Ahead of its deck, a robot's body is open at the top, above a screen. The opening needs a lid that also carries a navigation camera.

Datum: middle of the deck's front edge, at its underside.
- Deck: M4 threads 15 mm behind the edge, at ±70 and ±160 mm.
- Body shell: 3 mm thick, with outside corners, rounded to 50 mm, at ±250, ±205 and ±138 mm across, which lie 15, 87 and 137 mm forward. Its rim falls to 36 mm below the datum at the front.
- Screen: top edge 50 mm below the datum, between 109 and 134 mm forward.
- Camera and stand: about 0.2 kg, on two M4 screws 40 mm apart across, about 41 mm forward.
- The lid must not touch the shell, which moves with heat.
- Indoor use; 50 a year.

One sheet with one bend does the job: a flange under the deck and a slope that falls forward with the shell's rim.

The flange laps 24 mm under the deck, enough for a row of four M4 screws from below, and hides its rear edge. The slope is 16°. Over 130 mm it falls 37 mm, so the front edge ends just below the rim and still about 10 mm above the screen.

The edges follow the shell's facets, 5.6 mm inside its outer face. Less the 3 mm wall, that leaves 2.6 mm along the facets. At the shell's rounded corners, sharp ones on the lid would leave 0.8 mm at ±250, 1.8 mm at ±205 and only 0.2 mm at the front, where they might touch in the cold, when the shell shrinks more than the lid. All six are therefore rounded to 44 mm, which leaves about 2.5 mm there. An ABS shell shrinks about 0.07 mm per metre and kelvin more than aluminium. Over the 0.4 m from the robot's middle to the front corners, and 30 K, that is 0.8 mm, so the lid stays clear.

I use 2 mm 5052-H32, which bends well at an inside radius of 2 mm and is stiff enough for a small camera. The camera's two holes are cut square to the slope, so its stand sits flat. Black powder coat keeps glare out of the lens.

CAD program (build123d, mm):

```python
"""Front cover.

The origin lies 225 mm behind the brief's datum; x runs forward, y down and z across.
DECK_FRONT, FACETS, NAV_Y and COVER_SCREWS are seen from above, from the same origin: x across, y to the rear.
"""

import math
from build123d import *

Y = Vector(0, 1, 0)
Z = Vector(0, 0, 1)
SIDES = (-1, 1)
CLEAR = {3: 3.4, 4: 4.5, 5: 5.5, 6: 6.6, 8: 9.0}
HALF_WIDTH = 250
FACETS = [(250, -240), (205, -312), (138, -362)]  # corners of the upper shell's front
FACET_R = 50
SHELL = 3
SEAM = 0.5  # half the gap between front and rear shells
DECK_FRONT = -225
FRONT_COVER_T, FRONT_COVER_SLOPE, FRONT_COVER_LAP = 2, 16, 24
NAV_Y = -256


def polar(r, angle):
    return r * math.cos(math.radians(angle)), r * math.sin(math.radians(angle))


def rounded(corners):
    """The face within corners (x, y) or (x, y, radius)."""
    with BuildSketch() as face:
        Polygon(*[c[:2] for c in corners], align=None)
        for c in corners:
            if len(c) > 2:
                fillet(face.vertices().sort_by_distance((*c[:2], 0))[0], c[2])
    return face.sketch if face.sketch.face().normal_at().Z > 0 else Sketch([-face.sketch.face()])


def shifted(corners, by):
    """The corners of a line that runs so far to the left of another."""
    points, out = [Vector(*c[:2]) for c in corners], []
    ways = [(b - a).normalized() for a, b in zip(points, points[1:])]
    for c, p, a, b in zip(corners, points, [ways[0], *ways], [*ways, ways[-1]]):
        q = p + Z.cross(a + b) * (by / (1 + a.dot(b)))
        out.append((q.X, q.Y, *(r - math.copysign(1, a.cross(b).Z) * by for r in c[2:])))
    return out


def bent(corners, thickness):
    """The section of a bent sheet that lies to the left of a line through corners."""
    return rounded([*corners, *shifted(corners, thickness)[::-1]])


def facing(at, way, x_dir=None):
    return Plane(at, x_dir=x_dir, z_dir=way).location


FACE = [(-HALF_WIDTH, -SEAM), *[(-x, y, FACET_R) for x, y in FACETS], *[(x, y, FACET_R) for x, y in FACETS[::-1]], (HALF_WIDTH, -SEAM)]
COVER_SCREWS = [(x, DECK_FRONT + FRONT_COVER_LAP - 9) for x in (-160, -70, 70, 160)]
COVER_KNEE, COVER_INSET = -DECK_FRONT + 1, SHELL + 2.6
COVER_CORNER_R = 44  # keeps the lid's corners clear of the shell's rounded ones
COVER_SLOPE_L = (-FACETS[-1][1] - COVER_INSET - COVER_KNEE) / math.cos(math.radians(FRONT_COVER_SLOPE))
COVER_LINE = [(-DECK_FRONT - FRONT_COVER_LAP, 0), (COVER_KNEE, 0, 2 * FRONT_COVER_T), tuple(Vector(COVER_KNEE, 0) + Vector(*polar(COVER_SLOPE_L, FRONT_COVER_SLOPE)))[:2]]
COVER_SLOPE = Plane((COVER_KNEE, 0, 0), x_dir=(*polar(1, FRONT_COVER_SLOPE), 0), z_dir=(*polar(1, FRONT_COVER_SLOPE - 90), 0))
NAV_SEAT = (-NAV_Y - COVER_KNEE) + 12  # down the slope
NAV_FEET = [(NAV_SEAT, side * 20) for side in SIDES]

stretch = math.cos(math.radians(FRONT_COVER_SLOPE))
edge = [((-y - COVER_KNEE) / stretch, x, COVER_CORNER_R) for x, y, _ in shifted(FACE, COVER_INSET)[1:-1]]
outline = rounded([(-COVER_SLOPE_L, edge[0][1]), *edge, (-COVER_SLOPE_L, edge[-1][1])])
with BuildPart() as cover:
    extrude(bent(COVER_LINE, FRONT_COVER_T), abs(edge[0][1]), both=True)
    with BuildSketch(COVER_SLOPE):
        Rectangle(2 * COVER_SLOPE_L, 2 * HALF_WIDTH, align=(Align.MIN, Align.CENTER))  # all that lies outside the outline is cut away
        add(outline, mode=Mode.SUBTRACT)
        with Locations(*NAV_FEET):
            Circle(CLEAR[4] / 2)
    extrude(amount=2 * FRONT_COVER_T, both=True, mode=Mode.SUBTRACT)
    with Locations(*[facing((-y, 0, x), Y) for x, y in COVER_SCREWS]):
        Cylinder(CLEAR[4] / 2, 3 * FRONT_COVER_T, mode=Mode.SUBTRACT)

result = cover.part
```
